Sixty times a year we need the link that feeds the positive pole of two motor drivers from one contactor, inside a tracked carrier.

The three terminals are M8 posts, 18 across and 14 deep in the thread, with their tops level. Take the point midway between the drivers' posts as the datum: those posts are 74 to the left and right of it, and the contactor's is 59 behind it. M8 x 16 flange bolts go in from above, and an insulating rubber cap is then pushed over each bolt's flange.

Each driver draws up to 95 A, so 190 A comes from the contactor, for minutes at a time. A conductor of the other pole lies parallel to the drivers' line, with its near edge 20 ahead of it. The contactor's second post is 32 behind its first. The bay gets warm, up to about 65 °C, and shakes. A dropped spanner mustn't cause a short circuit.

Three level posts can be joined by one flat T, which replaces two cables and their lugs. I cut it by laser from 4 mm copper and tumble the edges.

The arms and the stem are 20 wide, a little more than the posts. The stem's 80 mm² carries 190 A at 2.4 A/mm², and each arm half of that. The stem's loss is about 0.5 W, so it adds little to a warm bay.

The holes are 9, which gives the M8 bolts half a millimetre a side for the posts' scatter. With 4 of bar, 12 of each bolt is in the thread.

The bar's front edge is 10 ahead of the posts' line, which leaves 10 to the other pole. The stem ends 12 beyond its hole's centre, 11 short of the contactor's second post. As those gaps are small, the bar is coated in epoxy powder, with only the contact faces masked. The coat doesn't cover the bolts' heads, which are live too: it takes their caps to keep a dropped spanner off them, so all three must be on before the bay is powered.

The model, in CadQuery:

```python
"""Plus bar."""

import cadquery as cq

DRIVER_X = -480
DRIVER_Y = 74
DRIVER_POSTS = (-70, -40, -5, 25, 55)
CONTACTOR_X = -625
CONTACTOR_POSTS = 16
BAR_W = 20
BAR_T = 4
stem = DRIVER_X + DRIVER_POSTS[0] - CONTACTOR_X - CONTACTOR_POSTS

bar = (
    cq.Workplane("XY")
    .rect(BAR_W, 2 * DRIVER_Y + BAR_W + 4)
    .extrude(BAR_T)
    .edges("|Z")
    .fillet(4)
)

if stem:
    bar = bar.union(
        cq.Workplane("XY")
        .center(-(stem + 12) / 2, 0)
        .rect(stem + 12, BAR_W)
        .extrude(BAR_T)
        .edges("|Z")
        .fillet(4)
    )

holes = (
    cq.Workplane("XY")
    .pushPoints([(0, -DRIVER_Y), (0, DRIVER_Y), (-stem, 0)])
    .circle(4.5)
    .extrude(BAR_T)
)

result = bar.cut(holes)
```
